- Visible upper skin of a hotel robot, round a goods bay. It carries no structure but takes luggage knocks and an 80 N push.
- Datum: centre of its lower edge; the door faces -y.
- Below: a pan with a rounded-square edge, 390 x 466 mm. Its upright lip stands 4.5 mm inside that edge.
- Above: an aluminium plate at 482 mm height, with fixing points at (±151, -46) and (±148, 54). A separate cap closes the top at about 519 mm, sloping 3 degrees up toward +y. A trough in the cap hangs down to about 511 mm at its middle, and over the door the cap comes down to about 487 mm.
- Door side: a recess for a separate surround, sill at 163 mm, about 271 mm wide there and open at the top.
- Far side: a slot 106 mm wide from 322 mm up, and a hatch of 116 x 100 mm centred at 151 mm.
- Two speakers behind the door side at x = ±48, height 51 mm.
- The frame is already in place when the skin goes on, from above.
- 5 to 35 °C; 2,000 a year.

The skin drops over the finished frame from above, so it can be one piece without an upright seam. I mould it in ABS on a single tall core, with a slide for the door side and one for the far side. Its sides narrow upward by about 1.5 degrees or more, which is draft enough for a core more than half a metre tall. The wall is 4 mm, because large areas stand free of the frame and get knocked.

The shell hangs from the aluminium plate. Four drafted cups, 13.4 mm across, reach down from the top rim to the fixing points, where the cap hides their screws. Their 5.2 mm holes for M4 let the plastic grow: over 302 mm, 15 degrees moves it about 0.4 mm. The lower edge has no screws; the pan's lip centres it with 0.5 mm of play.

In front of the speakers, 123 holes of 2.8 to 3.5 mm stand in five staggered rows. They taper along the slide's pull.

CAD program (CadQuery, mm):

```python
"""Body shell, drawn in the robot's coordinates: the centre of its lower edge lies at (0, 1, 251)."""

import math
import cadquery as cq


def both(*spots):
    """Each spot and its twin on the other side, the left one first."""
    return [(side * x, y) for x, y in spots for side in (-1, 1)]


WALL = 3
SHELL_WALL = 4
DRAFT = 1
TILT = 3
SCREEN_TILT = 4
SEAM_Z = 251
RIM_Z = 770
BODY = ((SEAM_Z, 195, -232, 234, 2.9, 0, 0), (400, 191, -228, 227, 2.85, 1, 0), (530, 187, -224, 221, 2.8, 2, 0),
        (625, 184, -221, 216, 2.75, TILT, 1), (688, 182, -218, 210, 2.7, TILT, 3), (724, 180, -216, 205, 2.65, TILT, 7),
        (746, 177, -211, 196, 2.6, TILT, 14), (761, 172, -203, 184, 2.57, TILT, 20), (RIM_Z, 164, -194, 173, 2.55, TILT, 25))
MOAT = ((RIM_Z - 5, 142, -152, 130, 2.4, SCREEN_TILT, 0), (RIM_Z + 11, 156, -163, 164, 2.5, SCREEN_TILT, 0))
TONGUE_HALF, TONGUE_LOW = 53, 573
HATCH, HATCH_Z = (116, 100), 402
SILL_Z, RECESS_R = 414, 42
RECESS = ((-250, 137, 149, SILL_Z - 2), (-100, 129, 141, SILL_Z + 12))  # depth, half width at the sill and at the top, sill
GRILLE_Z, GRILLE_PITCH, GRILLE_D, GRILLE_COUNT = 302, 10, 3, 25
TOP_Z = 733
SHELL_HOLE = 5.2
SHELL_SCREWS = both((151, -45), (148, 55))
BAY_Y = -20
DOOR_R = 168
DOOR_GAP = 2
LEAN = math.tan(math.radians(DRAFT))
FLARE = (1, 1, 0.95, 0.5, 0.1)  # share of the flare at each step from the middle of the far side


def outline(z, half, front, back, n, tilt, flare):
    """A rounded square in plan, rising toward +y by the tilt."""
    rise, points = math.tan(math.radians(tilt)), []
    for k in range(49):
        c, s = math.cos(k * math.pi / 24), math.sin(k * math.pi / 24)
        reach = (abs(c) ** n + abs(s) ** n) ** (-1 / n)
        y = (front + back) / 2 + (back - front) / 2 * reach * s + (flare * FLARE[abs(k - 12)] if abs(k - 12) < len(FLARE) else 0)
        points.append(cq.Vector(half * reach * c, y, z + y * rise))
    along = cq.Vector(0, 1, rise) * ((back - front) * math.pi / 48)
    across = cq.Vector(-half * math.pi / 24, 0, 0)
    spans = ((0, 12, along, across), (12, 24, across, along * -1), (24, 48, along * -1, along))
    return cq.Wire.assembleEdges(
        [cq.Edge.makeSpline(points[a:b + 1], ends, parameters=list(range(b - a + 1)), scale=False) for a, b, *ends in spans])


def flowing(rows, count=22):
    """Rows at gently shrinking steps, on the curve that rounds off the corners between the given ones."""
    for _ in range(3):
        rows = [rows[0], *[[a + (b - a) * t for a, b in zip(p, q)] for p, q in zip(rows, rows[1:]) for t in (0.25, 0.75)][1:-1], rows[-1]]
    out = []
    for k in range(count):
        share = k / (count - 1)
        z = rows[0][0] + (rows[-1][0] - rows[0][0]) * share * (1.8 - 0.8 * share)
        p, q = next((p, q) for p, q in zip(rows, rows[1:]) if z <= q[0] + 1e-6)
        out.append([a + (b - a) * (z - p[0]) / (q[0] - p[0]) for a, b in zip(p, q)])
    return out


def skin(rows, inset=0, under=0, over=0):
    """The solid through the rows, smaller by the inset, and longer at its lower and upper end."""
    rows = [list(row) for row in rows]
    for end, near, more in ((0, 1, under), (-1, -2, over)):
        share = more / abs(rows[end][0] - rows[near][0])
        rows[end][:4] = [a + (a - b) * share for a, b in zip(rows[end][:4], rows[near][:4])]
    smooth, rings = len(rows) > 5, []
    rows = flowing(rows) if smooth else rows
    for k, (z, half, front, back, *shape) in enumerate(rows):
        low, high = rows[max(k - 1, 0)], rows[min(k + 1, len(rows) - 1)]
        step = [inset * math.hypot(1, smooth * (high[i] - low[i]) / (high[0] - low[0])) for i in (1, 2, 3)]
        rings.append(outline(z, half - step[0], front + step[1], back - step[2], *shape))
    return cq.Solid.makeLoft(rings, not smooth)


def band(row, *steps):
    """A solid with the plan of one row, through steps of height and inset."""
    _, half, front, back, *shape = row
    return skin(tuple((z, half - inset, front + inset, back - inset, *shape) for z, inset in steps))


def pegs(spots, d, tip, root):
    """Drafted upright rounds, d across at the height of the tip and wider toward the root."""
    length = root - tip
    return [cq.Solid.makeCone(d / 2, d / 2 + length * LEAN, length, cq.Vector(x, y, tip), cq.Vector(0, 0, 1)) for x, y in spots]


def cups(spots, foot, root):
    """Sunk screw seats that stand on the frame at the height of the foot."""
    return pegs(spots, 13.4, foot, root)


def cup_bores(spots, foot, root):
    return pegs(spots, 9, foot + WALL, root + 8) + pegs(spots, SHELL_HOLE, foot - 1, foot + WALL)


def funnel(rows, radius, inset=0, top=800):
    """A U-shaped opening that runs along y and is open above."""
    wires = []
    for y, low, high, sill in rows:
        points = [(inset - low, y, sill + inset), (low - inset, y, sill + inset), (high - inset, y, top), (inset - high, y, top)]
        face = cq.Face.makeFromWires(cq.Wire.makePolygon([cq.Vector(*p) for p in points], close=True))
        corners = sorted(face.Vertices(), key=lambda v: v.Z)[:2]
        wires.append(face.fillet2D(radius - inset, corners).outerWire())
    return cq.Solid.makeLoft(wires, True)


def tongue_slot():
    """The slot in the far side, which narrows inward."""
    return funnel([(y, TONGUE_HALF + more, TONGUE_HALF + more, TONGUE_LOW - more) for y, more in ((150, -1.5), (240, 0.5))], 9)


def hatch_plug():
    """The hatch's seat, which narrows inward."""
    inner, outer = [
        cq.Sketch().rect(HATCH[0] + more, HATCH[1] + more).vertices().fillet(12 + more / 2)
        for more in (-8, 3)
    ]
    return (
        cq.Workplane("XZ", origin=(0, 212, HATCH_Z))
        .placeSketch(inner, outer.moved(cq.Location(cq.Vector(0, 0, 212 - 232))))
        .loft(ruled=True)
        .val()
    )


def drum(radius, low=380, high=810):
    return cq.Workplane("XY", origin=(0, BAY_Y, low)).circle(radius).extrude(high - low).val()


def brow_room():
    """The room over the door, between the sides of the surround, in which the cap comes down."""
    side = [(-260, 720), (-129.5 - WALL, 720), (-122.5 - WALL, 790), (-260, 790)]
    room = cq.Workplane("YZ", origin=(-160, 0, 0)).polyline(side).close().extrude(320)
    return funnel(RECESS, RECESS_R, WALL).intersect(room.val())


def under_rim(z, tilt=TILT):
    """All that lies below the tilted plane of the rim at this height."""
    rise = 300 * math.tan(math.radians(tilt))
    side = [(-300, 700), (300, 700), (300, z + rise), (-300, z - rise)]
    return cq.Workplane("YZ", origin=(-250, 0, 0)).polyline(side).close().extrude(500).val()


def body_openings():
    """The open top, the cut-outs for door surround and hatch, the far side's slot, and five staggered rows of speaker holes."""
    grille = [((k - (GRILLE_COUNT - 1 - row % 2) / 2) * GRILLE_PITCH, GRILLE_Z + (row - 2) * GRILLE_PITCH / 2) for row in range(5) for k in range(GRILLE_COUNT - row % 2)]
    return [band(BODY[-1], (RIM_Z - 6, 12), (RIM_Z + 2, 11)), funnel(RECESS, RECESS_R).cut(drum(DOOR_R + DOOR_GAP - 0.5)), brow_room(), tongue_slot(), hatch_plug(),
            *[cq.Solid.makeCone(GRILLE_D / 2 - 0.3, GRILLE_D / 2 + 0.3, 48, cq.Vector(x, -188, z), cq.Vector(0, -1, 0)) for x, z in grille]]


def shell_cups():
    return [cup.intersect(under_rim(RIM_Z - 0.5)) for cup in cups(SHELL_SCREWS, TOP_Z, RIM_Z + 8)]


def shell_reliefs():
    """The bores of the screw cups, and room for the trough that hangs from the cap."""
    return [*cup_bores(SHELL_SCREWS, TOP_Z, RIM_Z + 8), skin(MOAT, -5.5, WALL + 1)]


shell = skin(BODY).cut(skin(BODY, SHELL_WALL, 1, -WALL)).clean()
shell = shell.cut(*body_openings()).clean()
shell = shell.fuse(*shell_cups()).clean()
shell = shell.cut(*shell_reliefs()).clean()

result = cq.Workplane(obj=shell)
```
